This is the floor of a cargo drawer that slides 550 mm forward out of a drone's pod with 7.5 kg on it, 100 a year. From the pod's middle (y aft), it runs in grooves 4.4 mm high whose bottoms lie at x ±128, between a 12 mm thick front board at y −412 and a wall at y 412. A plastic tray 226 x 800 mm and 60 mm deep, of 0.8 mm wall, becomes one with it on top; four M5 lashing eyes stand at x ±80, y ±350, and a 5 mm latch pin at y −398 in the pod must find a 9 mm bush when the drawer is shut and again when it is fully drawn.

Drawn out, about 270 mm of the floor stay in the grooves and the rest hangs free. Some 50 N of cargo then bends it at the pod's mouth with about 13 N m. The sheet alone, 4 mm thick, would not carry that across its windows. Joined to the 60 mm deep tray it does, because the tray's walls take the bending. That lets me cut ten 96 x 106 mm windows out of the plywood.

The floor is 255 mm wide, so it has 0.5 mm of play on each side and 0.4 mm in height. The rear corners are chamfered, so that it finds the grooves when it is put back.

Three tenons, 30 mm wide and 12 mm long, pass through the front board and take the pull. The two bush holes are 550 mm apart, at y −398 and 152. Everything is flat, so a laser cuts it in one go.

CAD program (CadQuery, mm):

```python
"""Pod floor."""

import cadquery as cq

GLUE = 0.1
CLEAR = {3: 3.4, 4: 4.5, 5: 5.5}
BAY_HALF = 418
FORMER_T = 12
FLOOR_T = 4
BAY_IN = BAY_HALF - FORMER_T / 2
RUNNER_X = 121
GROOVE = (7, 4.4, 4.5)
DRAWER_PLAY = 0.5
DRAWER_TRAVEL = 550
TENON = 30
TENON_XS = (-80, 0, 80)
EYE_AT = (80, 350)
LATCH_Y = -398
LATCH_BUSH = (9, 5.2)


def four(x, y):
    return [(x, y), (-x, y), (-x, -y), (x, -y)]


EYES, LATCH_HOLES = four(*EYE_AT), [(0, LATCH_Y), (0, LATCH_Y + DRAWER_TRAVEL)]  # the latch holds the drawer shut, and catches it when it is drawn

half = RUNNER_X + GROOVE[0] - DRAWER_PLAY
floor = (
    cq.Workplane("XY", origin=(0, -BAY_IN, 0))
    .box(2 * half, 2 * BAY_IN - DRAWER_PLAY, FLOOR_T, centered=(True, False, False))
    .edges("|Z and >Y")
    .chamfer(GROOVE[0] - 2)
)
tenons = (
    cq.Workplane("XY")
    .pushPoints([(x, -BAY_IN - FORMER_T / 2) for x in TENON_XS])
    .rect(TENON, FORMER_T)
    .extrude(FLOOR_T)
)
windows = (
    cq.Workplane("XY")
    .rarray(118, 130, 2, 5)
    .rect(96, 106)
    .extrude(FLOOR_T)
    .edges("|Z")
    .fillet(14)
)
floor = (
    floor.union(tenons)
    .cut(windows)
    .faces(">Z")
    .workplane(origin=(0, 0, 0))
    .pushPoints(EYES)
    .hole(CLEAR[5])
    .faces(">Z")
    .workplane(origin=(0, 0, 0))
    .pushPoints(LATCH_HOLES)
    .hole(LATCH_BUSH[0] + GLUE)
)

result = floor
```
